An encoder board has to stand at a fixed height over a turning glass disc, at the back of a servo motor. Your part spaces it and keeps dust and stray light off the disc. Measure from the bracket's flat rear deck, 49.4 mm across.

The board's underside is at 7.7. Its outline is a 47 mm circle cut by a flat 19.5 from the axis, at 90°. Three M2 screws on a 41 circle at 30°, 150° and 270° pass through board and spacer into the deck. Two 2 mm dowels on a 42 circle, at 0° and 180°, locate the board and pass through as well. Three countersunk M2.5 screws are already in the deck, on a 39 circle at 90°, 210° and 330°. Their countersinks are 6.1 across at the deck, and their heads lie 0.25 below it.

The disc is 32 across, between 4.3 and 5.3, and is already on the shaft when this part goes on. Expect about 90 °C. It carries only the screws' clamping. We build 60,000 motors a year.

The board's height sets the encoder's gap, so the part must stay stiff at 90 °C. Moulded PBT-GF30 does that, and at this volume the tool is soon paid for.

The shape is a plain wall that follows the board's edge, 7.7 mm high and about 1.5 mm thick. With a foot at the flat, it closes the space round the disc. At the flat its inside is 18 mm from the axis, or slightly less near the deck, so it passes over the 16 mm disc radius with 1.9 mm to spare.

The foot is there because the flat wall crosses the countersink at 90°. A plain wall leaves a gap under it, 0.25 mm deep and up to 6.1 mm wide, that lets in dust and light. The foot lies on the deck, 1 mm thick and 8 mm wide, and reaches from the flat to 23.5 mm from the axis. The countersink ends 22.55 mm from the axis, so the foot covers it with 0.95 mm to spare. Its corners are 23.8 mm from the axis and stay on the deck.

Three 5 mm posts stand under the board's screws, so the clamping runs straight down to the deck and does not bend the board. Two 4.4 mm posts surround the dowels. All five holes start at 2.2 mm and widen with draft. They are loose on purpose: the dowels place the board directly, and the spacer adds no error sideways.

Wall, foot, posts and holes have 0.6° of draft and no undercut, so one mould half forms the whole part.

The model, in CadQuery:

```python
"""Encoder carrier. A ring that spaces the board and keeps dust and stray light from the disc, over which it passes.

Z runs rearward along the shaft's axis from the motor's mounting face: the bracket's deck is at z = 69, the board's underside at 76.7.
"""

import math
import cadquery as cq

M2_CLEAR = 2.2
DECK = 69
DISC_T = 1
DISC_AT = 73.3
SENSOR_GAP, SENSOR_T = 1.5, 0.9
BOARD_D = 47
BOARD_FLAT = 19.5
POST_CIRCLE, POST_ANGLES, POST_D = 41, (30, 150, 270), 5
DOWEL_CIRCLE, DOWEL_ANGLES, DOWEL_POST_D = 42, (0, 180), 4.4
CARRIER_WALL = 1.5
FOOT_W, FOOT_T = 8, 1  # covers the countersink that the flat wall crosses, 6.1 across
BOARD_AT = DISC_AT + DISC_T + SENSOR_GAP + SENSOR_T
SLIGHT_DRAFT = 0.6


def turned(point, degrees):
    c, s = math.cos(math.radians(degrees)), math.sin(math.radians(degrees))
    return point[0] * c - point[1] * s, point[0] * s + point[1] * c


def on_circle(diameter, angles):
    return [turned((diameter / 2, 0), a) for a in angles]


POST_HOLES = on_circle(POST_CIRCLE, POST_ANGLES)
DOWELS = on_circle(DOWEL_CIRCLE, DOWEL_ANGLES)


def board_outline(inset=0.0):
    r, flat = BOARD_D / 2 - inset, BOARD_FLAT - inset
    x = math.sqrt(r**2 - flat**2)
    outline = (
        cq.Sketch()
        .segment((x, flat), (-x, flat))
        .arc((-x, flat), (0, -r), (x, flat))
        .assemble()
    )
    if inset:
        outline = outline.vertices(">Y").fillet(inset).reset()
    return outline


height = BOARD_AT - DECK
deck = cq.Workplane("XY", origin=(0, 0, DECK))

carrier = deck.placeSketch(board_outline()).extrude(height, taper=SLIGHT_DRAFT)
carrier = carrier.cut(
    cq.Workplane("XY", origin=(0, 0, BOARD_AT))
    .placeSketch(board_outline(CARRIER_WALL))
    .extrude(-height, taper=SLIGHT_DRAFT)
)

# The foot at the flat. It begins in the middle of the wall, so that the two are one.
foot_start = BOARD_FLAT - CARRIER_WALL / 2
foot_length = (BOARD_D + CARRIER_WALL) / 2 - BOARD_FLAT
carrier = carrier.union(
    cq.Workplane("XY", origin=(0, 0, DECK))
    .center(0, foot_start + foot_length / 2)
    .rect(FOOT_W, foot_length)
    .extrude(FOOT_T, taper=SLIGHT_DRAFT)
)

for places, post in ((POST_HOLES, POST_D), (DOWELS, DOWEL_POST_D)):
    posts = (
        cq.Workplane("XY", origin=(0, 0, DECK))
        .pushPoints(places)
        .circle(post / 2)
        .extrude(height, taper=SLIGHT_DRAFT)
    )
    holes = (
        cq.Workplane("XY", origin=(0, 0, DECK))
        .pushPoints(places)
        .circle(M2_CLEAR / 2)
        .extrude(height, taper=-SLIGHT_DRAFT)
    )
    carrier = carrier.union(posts).cut(holes)

result = carrier
```
